Design the small gear that takes a lift's drive from its gearbox to the main gear. Heights are from the shoulder on the gearbox's upright output shaft.

The shaft is 14 mm, ends at 30 and has a 5 mm parallel key, 25 long, and an M5 thread in its end. The main gear has 69 teeth, module 2.5, no profile shift. It lies from 39 to 59, its axis 115 away. Up to height 15 the shaft stands in a 40 mm bore. Above that, four screw heads, 8.5 across, ring the shaft on a 52 mm circle up to height 20.

The gearbox gives at most 15 N m, at 270 rpm, for a few seconds a lift, both ways. Grease is applied by hand, and a guard plate lies at 85. 200 a year.

A distance of 115 with 69 teeth of module 2.5 leaves 23 teeth here, a reduction of 3 to 1.

The shaft ends 9 mm below the main gear, so the teeth sit on top of a long hub. The hub is 30 across, which clears the 40 mm bore and the screw heads, whose inner edges lie 21.7 from the axis. The toothed part is 62.5 across and starts at 38, well above those heads.

The teeth are 22 wide, 1 mm over the main gear at each side, so small height errors cost no contact. At 15 N m they carry 522 N, about 32 MPa at the root.

The 14 mm bore is 30.5 long, half a millimetre more than the shaft. A washer in the 22 mm recess above can therefore clamp the pinion down on the shoulder. C45 is turned, bored, hobbed and broached for the key, and the teeth are hardened.

CAD program (build123d, mm):

```python
"""Lift pinion."""

import math
from functools import cache
from build123d import *

GEAR_Z = 174
GEAR_W = 20
LIFT_MODULE = 2.5
LIFT_PINION_TEETH = 23
LIFT_BACKLASH = 0.15
LIFT_PINION_Z = 135
LIFT_PINION_GRIP = 30.5
GEARBOX_SHAFT = 14
SIDES = (1, -1)


def polar(r, angle):
    return r * math.cos(math.radians(angle)), r * math.sin(math.radians(angle))


def block(x0, x1, y0, y1, z0, z1, mode=Mode.ADD):
    """A box given by its faces."""
    with Locations(((x0 + x1) / 2, (y0 + y1) / 2, (z0 + z1) / 2)):
        Box(abs(x1 - x0), abs(y1 - y0), abs(z1 - z0), mode=mode)


def half_section(outside, bore=(), start=0, edge=0.5):
    """Section of a turned piece: (diameter, up to z) for each step outside and inside, with a lead-in chamfer on every convex corner."""
    def chain(steps):
        return [(d / 2, z) for (d, top), low in zip(steps, [start, *(z for _, z in steps)]) for z in (low, top)]

    corners = chain(outside) + chain(bore or [(0, outside[-1][1])])[::-1]
    points = []
    for a, b, c in zip(corners[-1:] + corners, corners, corners[1:] + corners[:1]):
        come, go = Vector(b) - Vector(a), Vector(c) - Vector(b)
        size = min(edge, 0.4 * come.length, 0.4 * go.length)
        broken = edge and b[0] > 0 and come.cross(go).Z > 0
        points += [Vector(b) - come.normalized() * size, Vector(b) + go.normalized() * size] if broken else [Vector(b)]
    return Face(Wire.make_polygon([(p.X, 0, p.Y) for p in points]))


def gear_outline(module, teeth, shift=0, backlash=0, tip=None, root=None):
    """Involute teeth of 20 degrees, one tooth on +x."""
    pitch_r, angle = module * teeth / 2, math.radians(20)
    base = pitch_r * math.cos(angle)
    tip, root = tip or pitch_r + module * (1 + shift), root or pitch_r - module * (1.25 - shift)
    thickness = module * (math.pi / 2 + 2 * shift * math.tan(angle)) - backlash

    def half(r):
        pressure = math.acos(min(base / r, 1))
        return math.degrees(thickness / (2 * pitch_r) + math.tan(angle) - angle - math.tan(pressure) + pressure)

    foot, edges = max(base, root), []
    flank = (foot, foot + 0.45 * (tip - foot), tip)
    for middle in (k * 360 / teeth for k in range(teeth)):
        for s in SIDES:
            edges.append(Edge.make_three_point_arc(*(polar(r, middle + s * half(r)) for r in flank)))
            if foot > root:
                edges.append(Edge.make_line(*(polar(r, middle + s * half(foot)) for r in (root, foot))))
        edges.append(Edge.make_three_point_arc(*(polar(tip, middle + s * half(tip)) for s in (-1, 0, 1))))
        edges.append(Edge.make_three_point_arc(*(polar(root, middle + a) for a in (half(foot), 180 / teeth, 360 / teeth - half(foot)))))
    return Face(Wire(edges))


def tooth_gaps(z, module, teeth, shift, backlash):
    """What the hob takes out of a blank, as a sketch at height z."""
    tip = module * (teeth / 2 + 1 + shift)
    return Pos(0, 0, z) * Face(Wire.make_circle(tip + 2), [gear_outline(module, teeth, shift, backlash, tip + 0.1 * module).outer_wire()])


LIFT_PINION_TEETH_Z = (GEAR_Z - 1 - LIFT_PINION_Z, GEAR_Z + GEAR_W + 1 - LIFT_PINION_Z)
LIFT_KEY_W, LIFT_KEYWAY = 5, GEARBOX_SHAFT / 2 + 2.3  # DIN 6885


@cache
def make_lift_pinion():
    """Keyed on the gearbox's shaft"""
    low, high = LIFT_PINION_TEETH_Z
    with BuildPart() as pinion:
        revolve(half_section([(30, low), (LIFT_MODULE * (LIFT_PINION_TEETH + 2), high)], [(GEARBOX_SHAFT, LIFT_PINION_GRIP), (22, high)]), Axis.Z)
        extrude(tooth_gaps(low, LIFT_MODULE, LIFT_PINION_TEETH, 0, LIFT_BACKLASH), high - low, (0, 0, 1), mode=Mode.SUBTRACT)
        block(0, LIFT_KEYWAY, -LIFT_KEY_W / 2, LIFT_KEY_W / 2, 0, LIFT_PINION_GRIP, Mode.SUBTRACT)
    return pinion.part


result = make_lift_pinion()
```
